- Front panel that a courier pulls down, with one hand, to put a parcel into an outdoor drop box.
- Datum: its hinge axis; y to the rear, z up.
- Turns 70° forward on two Ø6 pins that enter the posts at either side. Each belongs to a spring hinge, whose leaf is welded to the flap's back at x = ±117 to ±180, z = −5 to 21.
- Posts: inner faces at x = ±185, fronts at y = −7. The shut flap lies flush with them.
- Rail below: top at z = −13. Roof rim above: lower edge at z = 341. Gaps of about 3 mm all round.
- A hood is joined behind the upper part, with its front at y = 18 and its top at z = 332. A chute is joined to the back from z = 70 to 84. Side cheeks, with outer faces at x = ±181.2, are joined along both sides.
- Pull: up to 20 N at the top. A 4.5 kg parcel may be laid on it when open.
- No knob or handle may stand out in front. Rain runs down the face.
- 3,000 a year.

Nothing may stand out, so the sheet itself forms the grip. At the top the face slopes in, rises, comes forward and hangs down as a finger lip. The recess is 24 mm deep, and 58 mm stays open below the lip for the fingers. Its lower slope is about 45°, so rain runs out.

The lip is 15 high. Its edge is hemmed, because fingers pull on it, and its corners are rounded to R10.

The flap is 364 × 348, from 0.76 mm stainless 430: laser cut, folded on a press brake, spot welded to its neighbours and powder coated. The grip is bent before the side edges, which would get in the punch's way. The sides turn back 20 mm below the grip. They stiffen the panel, give the cheeks a face to weld to, and hold the Ø6.5 pin holes. The bottom edge turns back 14 mm.

The part in CadQuery (millimetres):

```python
"""Flap. At the top the face slopes in, rises, comes forward again and hangs down as the hemmed finger lip."""

import cadquery as cq

WIDTH = 410
HEIGHT = 1030
T = 0.76  # panel sheet and its inside bend radius
BEND = 2 * T  # outside bend radius
RIM = 18
OPENING, GAP = 370, 3
RAIL_Z, RAIL_H = 560, 98
PANEL_D = 20
LIP = 14
JAMB = OPENING / 2
EDGE = JAMB - GAP  # half the flap's width
PIN_HOLE = 6.5
PIN_IN, PIN_UP = 7, 10  # hinge axis behind the flap's face, and above its lower edge
FLAP_AT = cq.Vector(0, PIN_IN, RAIL_Z + RAIL_H + GAP + PIN_UP)
FLAP_TOP = HEIGHT - RIM - GAP - FLAP_AT.z
GRIP_H, GRIP_D, GRIP_LIP, GRIP_R = 73, 25, 15, 10
HEM = 5  # height of the hem behind the finger lip


def strip(plane, path, start, end, t=T):
    """Sheet folded along a path, and lying to its left, from start to end along the plane's normal."""
    skin = [cq.Vector(*p) for p in path]
    lefts = [cq.Vector(0, 0, 1).cross((b - a).normalized()) for a, b in zip(skin, skin[1:])]
    other = [p + (u + v) * (t / (1 + u.dot(v))) for p, u, v in zip(skin, lefts[:1] + lefts, lefts + lefts[-1:])]
    outline = [p.toTuple() for p in skin + other[::-1] + skin[:1]]
    section = cq.Sketch().polygon(outline)
    for p, q, u, v in zip(skin[1:], other[1:], lefts, lefts[1:]):
        outside, inside = (p, q) if u.cross(v).z > 0 else (q, p)
        section = section.vertices(cq.selectors.NearestToPointSelector(inside.toTuple())).fillet(t).reset()
        section = section.vertices(cq.selectors.NearestToPointSelector(outside.toTuple())).fillet(2 * t).reset()
    return cq.Workplane(plane).workplane(offset=start).placeSketch(section).extrude(end - start)


def hem(plane, length):
    """An edge folded right back about the plane's normal: the sheet runs along +y, and the hem lies on its +x side."""
    return (
        cq.Workplane(plane)
        .moveTo(-BEND, 0)
        .threePointArc((0, -BEND), (BEND, 0))
        .lineTo(BEND, HEM - BEND)
        .lineTo(T, HEM - BEND)
        .lineTo(T, 0)
        .threePointArc((0, -T), (-T, 0))
        .close()
        .extrude(length / 2, both=True)
    )


face, rear, grip = -PIN_IN, PANEL_D - PIN_IN, GRIP_D - PIN_IN - T
foot, lip = FLAP_TOP - GRIP_H, FLAP_TOP - GRIP_LIP + BEND

flap = strip("YZ", [(face + T, lip), (face + T, FLAP_TOP - T), (grip, FLAP_TOP - T),
                    (grip, foot + GRIP_D), (face, foot), (face, -PIN_UP), (face + LIP, -PIN_UP)], BEND - EDGE, EDGE - BEND)
flap = (
    flap.edges("|Y")
    .edges(cq.selectors.BoxSelector((-EDGE, face - T, lip - T), (EDGE, face + BEND, lip + T)))
    .fillet(GRIP_R)
)
flap = flap.union(
    hem(cq.Plane.named("YZ", (0, face + BEND, lip)), 2 * (EDGE - BEND - GRIP_R))  # between the rounded corners
)
flap = flap.union(
    strip("XY", [(-EDGE, rear), (-EDGE, face), (EDGE, face), (EDGE, rear)], BEND - PIN_UP, foot - BEND)
)
flap = flap.cut(cq.Workplane("YZ").circle(PIN_HOLE / 2).extrude(WIDTH, both=True))

result = flap
```
